The core is the hidden body of a tall cabinet door, 22 mm thick when finished. Widths count from the hinge axis, heights from the door's middle.

- A solid strip on the hinge side ends at 19.5 mm. Another begins at 461.75 mm. Each has a tongue 6 mm long and 6 mm thick that points into the core at mid-thickness.
- Strips 6 mm thick close the ends, from 429.5 mm above and below the middle.
- Both faces get 0.6 mm veneer.
- At each end, five 3 × 25 mm hinge screws pass through the strip at 42, 57, 72, 87 and 102 mm.
- A knob's 4 mm bolt enters the front 16 mm deep, at 432 mm and mid-height.
- Hinge load: 620 N at each end.
- Two doors meet with a 1.5 mm gap, at 30 to 70 % humidity.
- 40 a year.

The 1.5 mm gap rules out a solid board. At 0.2 % for each 1 % of moisture, and a change of 6 %, a board 442 mm wide would move about 5 mm. Plywood holds its size, and the equal veneers on its two faces help it to stay flat. A hollow core would be lighter but gives the hinge screws and the knob nothing to hold.

The sheet is routed to 442.25 × 859 × 20.8 mm. Grooves along both long edges, 6.2 mm wide and deep, take the tongues with 0.2 mm for glue.

Screws hold less well in the edge of plywood than in its face, so the hinge pilots go 20 mm deep, 2.1 mm in diameter. They are drilled at both ends. The knob's 2.8 mm pilot stops 4.4 mm short of the back face, so nothing shows inside the door.

The model, in CadQuery:

```python
"""Door core. The door's outer face is at z = 0."""

import cadquery as cq

HANDS = (-1, 1)
FIT = 0.2  # room for glue in the grooves
PILOT = 0.7  # of a wood screw's diameter
VENEER = 0.6
CASE_W, CASE_H = 930, 905
TOP_T = 18
BOTTOM_T = 22
LIPPING = 6
CEILING = CASE_H - TOP_T
SIDE_GAP = 1.5
DOOR_T = 22
DOOR_STOP, DOOR_GAP = 5, 2
HINGE_LIPPING = 16
TONGUE = 6  # of the long lippings
AXIS_OUT = 3.5
LEAF_SCREWS = (42, 57, 72, 87, 102)
DOOR_LEAF_SCREW_L = 25
KNOB_AT = 432
BOLT_IN_DOOR = 16
AXIS_X = CASE_W / 2 + AXIS_OUT
OPENING = CEILING - BOTTOM_T + 2 * DOOR_STOP
DOOR_FROM, DOOR_TO = AXIS_OUT, AXIS_X - SIDE_GAP / 2
CORE_H = OPENING - 2 * (DOOR_GAP + LIPPING)
CORE_FROM, CORE_TO = DOOR_FROM + HINGE_LIPPING, DOOR_TO - LIPPING
DOOR_LEAF_PILOT = DOOR_LEAF_SCREW_L - LIPPING + 1

core = cq.Workplane("XY", origin=(CORE_FROM, 0, -DOOR_T / 2)).box(
    CORE_TO - CORE_FROM, CORE_H, DOOR_T - 2 * VENEER, centered=(False, True, True)
)
grooves = (
    cq.Workplane("XY", origin=(0, 0, -DOOR_T / 2))
    .pushPoints([(CORE_FROM, 0), (CORE_TO, 0)])
    .box(2 * (TONGUE + FIT), CORE_H, TONGUE + FIT)
)
knob_hole = cq.Workplane("XY").center(KNOB_AT, 0).circle(4 * PILOT / 2).extrude(-(BOLT_IN_DOOR + 1))
core = core.cut(grooves).cut(knob_hole)

for end in HANDS:
    leaf_holes = (
        cq.Workplane("XZ", origin=(0, end * CORE_H / 2, -DOOR_T / 2))
        .pushPoints([(x, 0) for x in LEAF_SCREWS])
        .circle(3 * PILOT / 2)
        .extrude(end * DOOR_LEAF_PILOT)
    )
    core = core.cut(leaf_holes)

result = core
```
